- Closes the end of a round cast boss on the side of a robot's column, and covers the thread in it.
- The boss is 100 mm across with a rounded edge, which leaves a flat about 90 mm across. In its centre is an M8 thread, 18 mm deep, square to the flat.
- The flat faces the aisle. People, straps and pallet trucks pass close by, so nothing on the cap may catch or stand out sharply.
- It carries no working load, only knocks, and has to come off with a hand tool.
- Indoor hall, dusty, 5 to 45 °C.
- Needed: 800 a year.

A round cap with one central screw suits a round boss, and it can be turned complete from aluminium bar. Aluminium is ample, since it only takes knocks.

The cap is 86 mm across, so it lies wholly on the 90 mm flat and clear of the boss's rounded edge. It is 12 mm thick. The outer half of that slopes inward by 4 mm, so a strap slides off.

The 12 mm also hide the screw. A 15 mm counterbore leaves 4 mm under the head, and the head of an M8 socket screw is 8 mm high, so it ends flush. An M8 x 20 then has 16 mm in the thread. Black paint finishes it.

The part in FreeCAD (millimetres):

```python
"""Side cap."""

import FreeCAD as App
import Part
from FreeCAD import Vector


def turn(profile):
    """Revolves a profile of (radius, height) corners about the z axis."""
    points = [Vector(r, 0, z) for r, z in profile]
    face = Part.Face(Part.makePolygon(points + points[:1]))
    return face.revolve(Vector(0, 0, 0), Vector(0, 0, 1), 360)


SIDE_CAP_BOLT_GRIP = 4


def make_side_cap():
    return turn([(4.5, 0), (43, 0), (43, 6), (39, 12), (7.5, 12), (7.5, SIDE_CAP_BOLT_GRIP), (4.5, SIDE_CAP_BOLT_GRIP)])


result = make_side_cap()
Part.show(result)
```
